A robot hand for picking tomatoes opens and closes its two jaws by a pair of stainless steel racks, and this gear between them drives both from one small motor, in damp air; 40 are needed a year. The racks have module 1 and 20° teeth, are 8 mm wide, and their pitch lines lie 13 mm from the motor's axis on either side. From the racks' motor-side face, the 4 mm motor shaft reaches 14 mm up with a flat from 4 mm on and gives 0.9 N m at peak; above the racks the jaws' carriers close to 8 mm from the axis, and at 16 mm up the jaws pass.

Pitch lines 26 mm apart at module 1 mean 26 teeth. I thin them by 0.1 mm, so the racks don't bind when the hand warms up.

Brass runs well against stainless racks with little grease, doesn't rust, and turns and hobs easily. The load is small: 0.9 N m on 13 mm is 69 N. Even if one rack jams and takes it all, a 7 mm wide tooth sees 69 / (7 × 1 × 0.35) = 28 MPa.

The toothed part is 1 mm narrower than the racks. Above it stands a 13 mm hub that ends 14 mm up, level with the shaft and under the jaws. It leaves 1.5 mm to each carrier when the hand is shut. An M3 set screw in the hub, above the teeth, presses on the shaft's flat. The bore is reamed to 4.02 mm, and the teeth are hobbed on it so that they run true.

The model, in build123d:

```python
"""Pinion. z runs along the motor's axis toward the jaws; the racks' motor-side face, from which the brief measures, lies at z = 12."""

import math
from build123d import *

PLATE_THICK = 10
MINI_H = 10
CARRIER_Z = PLATE_THICK + MINI_H
PINION_TEETH = 26
MODULE = 1
RACK_W = 8
PINION_R = PINION_TEETH * MODULE / 2
BACKLASH, PRESSURE = 0.1, math.radians(20)


def polar(r, angle):
    return r * math.cos(math.radians(angle)), r * math.sin(math.radians(angle))


def spots(way, level, points):
    """Places on a face that looks along way ("+z", "-x", ...); points give the other two coordinates in their order."""
    k = "xyz".index(way[1])
    normal, across = [0, 0, 0], [0, 0, 0]
    normal[k], across[k == 0] = (1 if way[0] == "+" else -1), 1
    return [Plane((*p[:k], level, *p[k:]), across, normal).location for p in points]


PINION_GRUB = spots("+y", 5.5, [(0, CARRIER_Z + 2.5)])[0]
CUT = Mode.SUBTRACT


def rod(d, zs, centres=((0, 0),), mode=Mode.ADD):
    with Locations(*[(x, y, zs[0]) for x, y in centres]):
        Cylinder(d / 2, zs[1] - zs[0], align=(Align.CENTER, Align.CENTER, Align.MIN), mode=mode)


def holes(places, d, depth, start=0, mode=CUT):
    with Locations(*[p * Pos(0, 0, -start) for p in places]):
        Cylinder(d / 2, depth, align=(Align.CENTER, Align.CENTER, Align.MAX), mode=mode)


base, low = PINION_R * math.cos(PRESSURE), CARRIER_Z - RACK_W
involute = lambda r: math.tan(math.acos(base / r)) - math.acos(base / r)
flank = lambda r: math.degrees((math.pi * MODULE / 2 - BACKLASH) / (2 * PINION_R) + involute(PINION_R) - involute(max(r, base)))
radii = [base, (base + PINION_R) / 2, PINION_R, PINION_R + MODULE / 2, PINION_R + MODULE]
root = PINION_R - 1.25 * MODULE
with BuildPart() as piece:
    with BuildSketch(Plane.XY.offset(low)):
        with BuildLine():
            for k in range(PINION_TEETH):
                a, step = 360 * k / PINION_TEETH, 360 / PINION_TEETH
                Line(polar(root, a - flank(root)), polar(base, a - flank(base)))
                Spline(*[polar(r, a - flank(r)) for r in radii])
                ThreePointArc(*[polar(radii[-1], a + way * flank(radii[-1])) for way in (-1, 0, 1)])
                Spline(*[polar(r, a + flank(r)) for r in reversed(radii)])
                Line(polar(base, a + flank(base)), polar(root, a + flank(root)))
                ThreePointArc(polar(root, a + flank(root)), polar(root, a + step / 2), polar(root, a + step - flank(root)))
        make_face()
    extrude(amount=RACK_W - 1)
    rod(13, (low, CARRIER_Z + 6))
    rod(4.02, (low, CARRIER_Z + 6), mode=CUT)
    holes([PINION_GRUB], 3, 6.5, -1.5)

result = piece.part
```
